Two of these rings seal a floating ball in a slurry valve, so 1,200 are needed a year. Distances along the pipe are from the ball's centre.

The ball is hard chromed, with a radius of 77.54 mm. Its ends are flat at 58 mm, and the edge of the flat has a radius of 51.4. Each ring lies in a recess of 128 mm diameter with its floor at 70 mm, round a 100 mm bore. It must be able to move back 0.2 mm. An O-ring, 105 mm inside with a 4 mm cord, seals behind it and keeps it lightly on the ball when pressure is low.

At 49.6 bar the ball presses on the downstream ring with 47 kN. The ring should scrape off grit and scale as the ball turns.

The ring rubs on hard chrome with grit between, so it has to be hard throughout. I turn it from 420 tube, harden it to 50 HRC, grind it, and lap it with its ball.

The sealing band runs from 52 to 57.5 mm radius. That keeps it off the edge of the ball's flat, and 47 kN over its 1,892 mm² is 25 MPa. Both edges of the band are left sharp, to scrape. Inside it the ring falls away from the ball toward the bore.

The outside is 127.7 mm, so the ring slides in its recess. Its back stands at 69.8 mm, which gives the 0.2 of float. A groove 3 mm deep in the back, 105 to 115.4 mm across, takes the O-ring and squeezes it by 20%. The groove lies in line with the band, so pressure behind the ring hardly adds to the band's load.

The model, in CadQuery:

```python
"""Seat."""

from math import sqrt
import cadquery as cq

BORE_R = 50
BALL_R = 77.5
BAND = (52, 57.5)
CHROME = 0.04  # on the lapped ball; the seats have its plated radius
RECESS_R = 64
RECESS = 70
SEAT_FLOAT = 0.2
SEAT_PLAY = 0.15
BACK_GROOVE, BACK_DEPTH, BACK_CORNER = (52.5, 57.7), 3, 0.762  # in line with the band, so that pressure doesn't add to its load
SEAT_BACK, SEAT_FRONT = RECESS - SEAT_FLOAT, sqrt((BALL_R + CHROME) ** 2 - BAND[1] ** 2)

stock = 0

lip, rim = sqrt((BALL_R + CHROME) ** 2 - BAND[0] ** 2), RECESS_R - SEAT_PLAY

seat = (
    cq.Workplane("XZ")
    .polyline([
        (BORE_R, SEAT_BACK + stock),
        (rim, SEAT_BACK + stock),
        (rim, SEAT_FRONT),
        (BAND[0], SEAT_FRONT),
        (BAND[0], lip),
        (BORE_R, lip + 3),
    ])
    .close()
    .revolve(360, (0, 0, 0), (0, 1, 0))
    .faces(">Z")
    .edges(cq.selectors.RadiusNthSelector(-1))
    .chamfer(0.5)
)

ball = cq.Workplane("XY").sphere(BALL_R + CHROME - stock)

groove = (
    cq.Workplane("XY", origin=(0, 0, SEAT_BACK - BACK_DEPTH))
    .circle(BACK_GROOVE[1])
    .circle(BACK_GROOVE[0])
    .extrude(RECESS - SEAT_BACK + BACK_DEPTH)
    .faces("<Z")
    .edges()
    .fillet(BACK_CORNER)
)

result = seat.cut(ball).cut(groove)
```
